This is the core of an SC fibre plug: it holds the sprung ferrule and takes the cable's pull to the adapter. Measure x in mm back from its front face. Adapter: its sleeve needs a bore 4.85 by 5.3 deep; its hooks catch at x 5.4, behind ridges 6.75 wide, 3 high, starting at 4.2, over a neck 5.2 wide. Ferrule holder: collar 3.3 diameter, then a 4.4 flange resting forward at 7.6 to 9.7, with four 1.0 grooves at 45 degrees; it retreats 1.0. Rear body: 4.5 barrel, barbs 5.4 across at 13.4 to 14.6, then flats 4.6 apart to 16.4. Outside, a housing slides back 2, with room 6.8 x 5.7 (5.0 wide ahead of 5.4, or of 7.4 once slid back, except within 1.5 of mid-height). Its windows, 2.6 high, must stop at 9.4. Pull 44 N; V-0 plastics; 200,000 a year.

The pull enters at the barbs and leaves at the ridges, so the piece must be stiff and keep its size. I mould it in PBT-GF30 V0, with a core from each end.

The ridges offer two faces of 0.775 x 3, which carry 44 N at 9.5 MPa. Above and below the nose bore only about 0.3 of wall would remain, too thin to fill, so the nose is open there, 2.2 wide.

A shoulder at 7.6 stops the flange, and four 0.8 keys enter its grooves. They are 2.2 long, so 1.2 still engages after full retreat.

Behind x 8.2 the top and bottom are slit, with round ends, so that the two sides spread over the barbs. Windows 3.2 high then take them, and the fork, 4.7 wide, holds the flats. Ramped lugs, 7.5 wide, let the housing snap on and stop it at 9.4. A 0.2 recess under the neck keeps the gate's stub off the housing.

The part in CadQuery (millimetres):

```python
"""SC frame."""

import math
import cadquery as cq

DRAFT, PLAY = 0.5, 0.1
SC_W = 8.95
SC_CORNERS_W = 4.8
SC_NOSE_W, SC_NOSE_BORE, SC_NOSE_DEPTH = 5.9, 4.85, 5.3
SC_RELIEF_W = 2.2  # the nose is open above and below, where its wall is too thin to fill
SC_RIDGE_W, SC_RIDGE_H, SC_RIDGE_X, SC_NECK_W = 6.75, 3, (4.2, 5.4), 5.2
SC_FRAME_W, SC_FRAME_H, SC_FRAME_L, SC_FRAME_BORE = 6.6, 5.5, 16.4, 4.6
SC_LUG_W, SC_LUG_H, SC_LUG_X, SC_SLIT_X, SC_SLIT_W = 7.5, 2.4, (7.8, 9.4), 8.2, 2.6
SC_COLLAR_D = 3.3
SC_GATE_RECESS = 0.2
SC_FLANGE_D, SC_FLANGE_X, SC_GROOVE_W = 4.4, (7.6, 9.7), 1
SC_BARB_X = (13.4, 14.6)
SC_WINDOW_H = 3.2
SC_FLATS = 4.6


def turned(*outline):
    """Revolves an outline of (x, diameter) about the plug's axis."""
    points = [(x, d / 2) for x, d in outline]
    return cq.Workplane("XY").polyline(points).close().revolve(360, (0, 0, 0), (1, 0, 0))


def rod(x0, x1, d, d1=None):
    """A cylinder or cone on the plug's axis."""
    return turned((x0, 0), (x1, 0), (x1, d1 or d), (x0, d))


def block(x0, x1, w, h, z=0):
    """A box from x0 to x1, centred on y and z."""
    return cq.Workplane("XY", origin=((x0 + x1) / 2, 0, z)).box(x1 - x0, w, h)


def mirrored(widths):
    """The corners of a plan that has the given (x, width) steps."""
    return [(x, -w / 2) for x, w in widths] + [(x, w / 2) for x, w in widths[::-1]]


def stepped(widths, h):
    """A prism of height h on such a plan."""
    return cq.Workplane("XY", origin=(0, 0, -h / 2)).polyline(mirrored(widths)).close().extrude(h)


def opened(size, length):
    """A core's size after a length of draft."""
    return size + 2 * length * math.tan(math.radians(DRAFT))


def key_grooves(body, width, length):
    """Cuts four grooves in the rim of the rear core, which leave the frame's keys."""
    grooves = (
        cq.Workplane("YZ", origin=(SC_FLANGE_X[0], 0, 0))
        .polarArray(SC_FLANGE_D / 2 + 0.5, 45, 360, 4)
        .slot2D(1 + width, width)
        .extrude(length)
    )
    return body.cut(grooves)


def sc_frame_cores():
    """The rooms in the frame, in front of the flange's seat and behind it."""
    seat, fork = SC_FLANGE_X[0], SC_BARB_X[0] - PLAY
    front = (
        rod(0, SC_NOSE_DEPTH, opened(SC_NOSE_BORE, SC_NOSE_DEPTH / 2), opened(SC_NOSE_BORE, -SC_NOSE_DEPTH / 2))
        .union(rod(SC_NOSE_DEPTH, seat, SC_COLLAR_D + 2 * PLAY))
        .union(stepped([(0, opened(SC_RELIEF_W, SC_NOSE_DEPTH)), (SC_NOSE_DEPTH, SC_RELIEF_W)], SC_FRAME_H + 2))
    )
    rear = rod(seat, fork, SC_FRAME_BORE, opened(SC_FRAME_BORE, fork - seat))
    rear = key_grooves(rear, SC_GROOVE_W - 2 * PLAY, 2.2)
    slit = (  # its round end lets the fork spring over the barbs
        stepped(
            [
                (SC_SLIT_X, SC_SLIT_W - 0.4),
                (fork, SC_SLIT_W),
                (fork, SC_FLATS + PLAY),
                (SC_FRAME_L, opened(SC_FLATS + PLAY, SC_FRAME_L - fork)),
            ],
            SC_FRAME_H + 2,
        )
        .edges("|Z and <X")
        .fillet(1)
    )
    return front, rear.union(slit)


seat, neck = SC_FLANGE_X[0], SC_RIDGE_X[1]
front, rear = sc_frame_cores()
frame = (
    stepped([(0, SC_CORNERS_W), (seat, SC_CORNERS_W), (seat, SC_FRAME_W), (SC_FRAME_L, SC_FRAME_W)], SC_FRAME_H)  # narrow where the housing's cams run
    .union(stepped([(0, SC_NOSE_W), (neck, SC_NOSE_W), (neck, SC_NECK_W), (seat, SC_NECK_W)], SC_RIDGE_H))
    .union(block(*SC_RIDGE_X, SC_RIDGE_W, SC_RIDGE_H))  # the adapter's hooks catch behind it
    .union(stepped([(SC_LUG_X[0], SC_FRAME_W), (SC_LUG_X[1] - 0.4, SC_LUG_W), (SC_LUG_X[1], SC_LUG_W)], SC_LUG_H))  # the housing snaps over these
    .cut(block(SC_BARB_X[0] - PLAY, SC_BARB_X[1], SC_W, SC_WINDOW_H))
    .cut(block(neck + 0.3, seat, SC_W, 2 * SC_GATE_RECESS, z=-SC_FRAME_H / 2))  # keeps the gate's stub off the housing
    .cut(front)
    .cut(rear)
)

result = frame
```
